Each hydraulic cylinder of a press brake hides behind a cover of 1.5 mm sheet, whose back stands 23.5 mm in front of the cylinder's flat front face and is held there by four M8 screws. Something has to bridge that gap round each screw, so that tightening it to as much as 16 kN doesn't pull the sheet in; the flat face ends 12 mm from the screw's axis, the screw's head is 14 mm wide, workshop air reaches the part, and 1,600 a year are needed.

A short sleeve on the screw is all this takes. It is sawn from S235 tube and zinc plated against rust.

Its length is the gap, 23.5 mm. The bore is 9 mm, so an M8 screw passes with 0.5 mm all round.

The outside is 18 mm. That backs the sheet beyond the edge of the 14 mm screw head, so the head can't dish it. A radius of 9 mm also keeps the whole end on the cylinder's flat, which stops at 12 mm, even when the sleeve hangs 0.5 mm off centre on its screw.

The ring's section is 191 mm², and 16,000 / 191 gives 84 N/mm², well below what S235 bears. Both ends are alike, so it can't be fitted the wrong way round.

CAD program (FreeCAD, mm):

```python
"""Cover spacer."""

import FreeCAD as App
import Part
from FreeCAD import Vector

JAW_FRONT = 95
CYL_HALF = JAW_FRONT
COVER_FRONT = -120
SHEET_T = 1.5  # thickness of the cover's sheet
CLEAR = {3: 3.4, 4: 4.5, 5: 5.5, 6: 6.6, 8: 9, 10: 11, 12: 13.5, 16: 17.5, 20: 22}


def ring(bore, d, z, height):
    base = Vector(0, 0, z)
    return Part.makeCylinder(d / 2, height, base).cut(Part.makeCylinder(bore / 2, height, base))


bore = CLEAR[8]
d = 18
z = 0
height = -COVER_FRONT - CYL_HALF - SHEET_T

result = ring(bore, d, z, height)
Part.show(result)
```
